Needed: a short post that ends the downward travel of a sliding carriage, 120 a year. It stands on a steel base plate beside a column and holds a rubber-like buffer.

- Base plate: 8 mm thick, with a 6.6 mm hole on the post's axis. An M6 × 16 screw comes up through it.
- Buffer on top: 11 mm across and 12 mm high, with an M6 stud 7 mm long.
- The carriage must meet the buffer 30 mm above the plate.
- The column's face is 22 mm from the post's axis.
- Load: the carriage with its head and a patient's arm weighs 375 N; take four times that for landing, 1,500 N straight down.
- Indoors, dry.

The stop height leaves 30 − 12 = 18 mm for the post. Both neighbours bring M6 threads, so one M6 hole goes right through and serves both. The screw reaches 16 − 8 = 8 mm in from below and the buffer's stud 7 mm from above. They fill 15 of the 18 mm and cannot meet.

A diameter of 14 mm supports the whole 11 mm buffer inside the 0.5 mm chamfer and stays clear of the column. On the chamfered foot, less the plate's hole, 1,500 N gives about 15 MPa, so strength does not decide the size.

It is turned from free-cutting bar, tapped in the same chucking and zinc plated. Both ends are alike, so it cannot be fitted upside down.

The part in CadQuery (millimetres):

```python
"""Stop post."""

import cadquery as cq

LEAD_IN = 0.5
POST_D = 14
POST_H = 18

result = (
    cq.Workplane("XY")
    .circle(POST_D / 2)
    .extrude(POST_H)
    .faces("<Z or >Z")
    .edges()
    .chamfer(LEAD_IN)
    .faces(">Z")
    .workplane()
    .hole(6)
)
```
